This part turns a robotic thumb about z and carries its base hinge; the datum is the turning axis at mid-height, x toward the thumb. It turns on two 4 mm pins, through bushes 6 mm across, above and below a carrier that is 15.3 mm high there and reaches x 5.5, and is turned by a 2.5 mm link at z 0 on a 2 mm pin at x 3.8, y −7.8. The thumb's walls, 21.6 mm over their outsides, hinge at x 24.5, z −1.5 on 3.4 mm stub axles that stand out 1.8 mm, and lean 30 to 75° from upright while two 8 mm motors reach 5.5 mm past the hinge, and their rims 7.5 mm from its axis; a 2.5 mm link along the thumb pushes with up to 310 N on a 2 mm pin at x 30.3, y 4.3, z −9, leads pass down the middle, and a cover is screwed on top; 400 a year.

The motors' tails swing through the space just below the hinge, so the link's anchor can't be reached in a straight line. A keel goes round underneath them, and it decides the material.

The keel is 2.8 mm thick, and a 5.6 mm window for the leads splits it into two legs 4 mm wide. With the thumb at 30°, if the leg under the link carried everything, it would see (272 N × 9.5 mm − 157 N × 1.6 mm) / 5.3 mm³, about 440 MPa, where it starts to rise toward the web. 7075 yields near 500 MPa, which leaves little over; 6061 would not do.

Two arms, 3 mm thick, hold the turning bushes above and below the carrier, and a 4.4 mm web joins them. Two ears, 2.2 mm thick, stand outside the thumb's walls with 0.1 mm of play and take bushes for the stub axles. Both links sit in forks 2.6 mm wide. Two M2 threads in the top of the web hold the cover. The turning bushes' seats are bored in line from above.

Near full lean, the keel's end passes close under the lower edge of the cover on the thumb's back, which begins 11.3 mm from the hinge. A plain round end would reach 9.5 + 2.1 = 11.6 mm, and touch it from about 70° on. So the end's outer 1.2 mm on each side are cut back to 11.1 mm, and the thumb leans the full 75° with 0.2 mm to spare. That leaves 0.6 mm of metal beyond the pin there, but the link pushes at least 65° away from that thin side.

The model, in CadQuery:

```python
"""Thumb yoke. Turns on the bracket and carries the thumb's base hinge, with the anchor of its base link."""

from math import asin, atan2, cos, dist, pi, radians, sin
import cadquery as cq

PIN_SEAT = 2  # the smallest reamer, so the hinges take oversize pins
SIDE_PLAY = 0.1  # between a lug and its fork, each side
M2 = 2
FORK_WIDE, FORK_GAP, EYE_R = 5, 2.6, 2.1
EAR_BORE = 4.5
DRUM_SCREWS = [(10.8, -3), (10.8, 3)]
DRUM_BUSH_D = 6
TURN_CRANK = (3.8, -7.8)
ARM_Z0, ARM_Z1, ARM_R, WEB_X0, WEB_X1 = 7.8, 10.8, 5, 8.6, 13  # thumb yoke
KEEL_Z, KEEL_X, KEEL_R = (-12.2, -9.4), (22.5, 26.3), 5  # its keel passes under the tails of the thumb's motors
KEEL_WINDOW = 5.6  # between the keel's two legs
KEEL_REACH = 11.1  # from the hinge to the outer corners of the keel's end
THUMB_PIVOT, THUMB_ANCHOR, THUMB_EAR = (24.5, -1.5), (9.5, 142), 3.6
THUMB_DRIVE = (-2, 4.3, 21.5)
THUMB_WALL = (8.4, 10.8)
FAR = 60  # well outside a piece


def polar(radius, angle, start=(0, 0)):
    return start[0] + radius * sin(radians(angle)), start[1] + radius * cos(radians(angle))


def lever(plane, *hubs):
    """The outline laid anticlockwise round hubs (u, v, radius); a negative radius is a hollow, 0 a corner."""
    normals = [atan2(b[1] - a[1], b[0] - a[0]) - pi / 2 + asin((a[2] - b[2]) / dist(a[:2], b[:2])) for a, b in zip(hubs, hubs[1:] + hubs[:1])]
    sketch = plane
    for k, (u, v, r) in enumerate(hubs):
        start = normals[k - 1]
        sweep = (normals[k] - start) % (2 * pi) if r > 0 else -((start - normals[k]) % (2 * pi))
        bend = [(u + r * cos(start + sweep * t), v + r * sin(start + sweep * t)) for t in (0, 0.5, 1)]
        sketch = sketch.lineTo(*bend[0]) if k else sketch.moveTo(*bend[0])
        if r:
            sketch = sketch.threePointArc(bend[1], bend[2])
    return sketch.close()


def block(x, y, z):
    """A box between pairs of limits."""
    return cq.Workplane(origin=(x[0], y[0], z[0])).box(x[1] - x[0], y[1] - y[0], z[1] - z[0], centered=False)


def cross_pin(point, d):
    """A long cylinder along y, at a point in (x, z)."""
    return cq.Workplane("XZ").moveTo(*point).circle(d / 2).extrude(FAR, both=True)


anchor, lug = polar(*THUMB_ANCHOR, THUMB_PIVOT), THUMB_WALL[1] + SIDE_PLAY
half, pivot_z = THUMB_DRIVE[1] + FORK_WIDE / 2, THUMB_PIVOT[1]
cheek = THUMB_DRIVE[1] + FORK_GAP / 2

arms = lever(
    cq.Workplane("XY"),
    (0, 0, ARM_R), (WEB_X0, -half, 0), (WEB_X1, -half, 0), (WEB_X1, half, 0), (WEB_X0, half, 0),
).extrude(ARM_Z1, both=True)
arm_gap = block((-FAR, WEB_X0), (-FAR, FAR), (-ARM_Z0, ARM_Z0)).edges("|Y").fillet(1.6)

keel = lever(
    cq.Workplane("XZ"),
    (WEB_X0, -ARM_Z1, 0),
    (WEB_X1, -ARM_Z1, 0),
    (KEEL_X[0], KEEL_Z[0] + KEEL_R, KEEL_R),
    (KEEL_X[1] + 1, KEEL_Z[0] + 2, 2),
    (*anchor, EYE_R),
    (KEEL_X[1], KEEL_Z[1] + 1.9, -1.9),
    (KEEL_X[0], KEEL_Z[1] + KEEL_R, -KEEL_R),
    (KEEL_X[0] - KEEL_R, pivot_z, 0),
    (WEB_X0, pivot_z, 0),
).extrude(half, both=True)

ears = lever(
    cq.Workplane("XZ"),
    (WEB_X1 - 2, pivot_z - THUMB_EAR, 0), (*THUMB_PIVOT, THUMB_EAR), (WEB_X1 - 2, pivot_z + THUMB_EAR, 0),
).extrude(lug + 2.2, both=True)
ear_gap = block((WEB_X1 + 1, FAR), (-lug, lug), (pivot_z - THUMB_EAR, FAR)).edges("|Z").fillet(2)

crank = lever(
    cq.Workplane("XY"),
    (*TURN_CRANK, EYE_R), (WEB_X1 - 1, TURN_CRANK[1] - EYE_R, 0), (WEB_X1 - 1, TURN_CRANK[1] + EYE_R, 0),
).extrude(FORK_WIDE / 2, both=True)
crank_gap = block((0, TURN_CRANK[0] + 3), (-FAR, 0), (-FORK_GAP / 2, FORK_GAP / 2))

anchor_gap = (
    block((anchor[0] - 3.6, FAR), (THUMB_DRIVE[1] - FORK_GAP / 2, cheek), (-FAR, pivot_z - THUMB_EAR))
    .edges("|Z")
    .fillet(1.28)
)
window = (
    block((WEB_X1 + 1, THUMB_PIVOT[0] - 1.5), (-KEEL_WINDOW / 2, KEEL_WINDOW / 2), (-FAR, 0))
    .edges("|Z")
    .fillet(2)
)
corners = (
    cross_pin(anchor, 2 * 6)
    .cut(cross_pin(THUMB_PIVOT, 2 * KEEL_REACH))
    .cut(block((-FAR, FAR), (-cheek, cheek), (-FAR, FAR)))
)

yoke = (
    arms.cut(arm_gap)
    .union(keel)
    .union(ears)
    .cut(ear_gap)
    .union(crank)
    .cut(crank_gap)
    .cut(anchor_gap)
    .cut(window)  # for the thumb's leads
    .cut(corners)  # clears the cover on the thumb's back at full lean
    .cut(cq.Workplane("XY").circle(DRUM_BUSH_D / 2).extrude(FAR, both=True))
    .cut(cq.Workplane("XY").moveTo(*TURN_CRANK).circle(PIN_SEAT / 2).extrude(FORK_WIDE, both=True))
    .cut(cross_pin(anchor, PIN_SEAT))
    .cut(cross_pin(THUMB_PIVOT, EAR_BORE))
    .cut(cq.Workplane("XY", origin=(0, 0, ARM_Z1)).pushPoints(DRUM_SCREWS).circle(M2 / 2).extrude(-5))
)

result = yoke
```
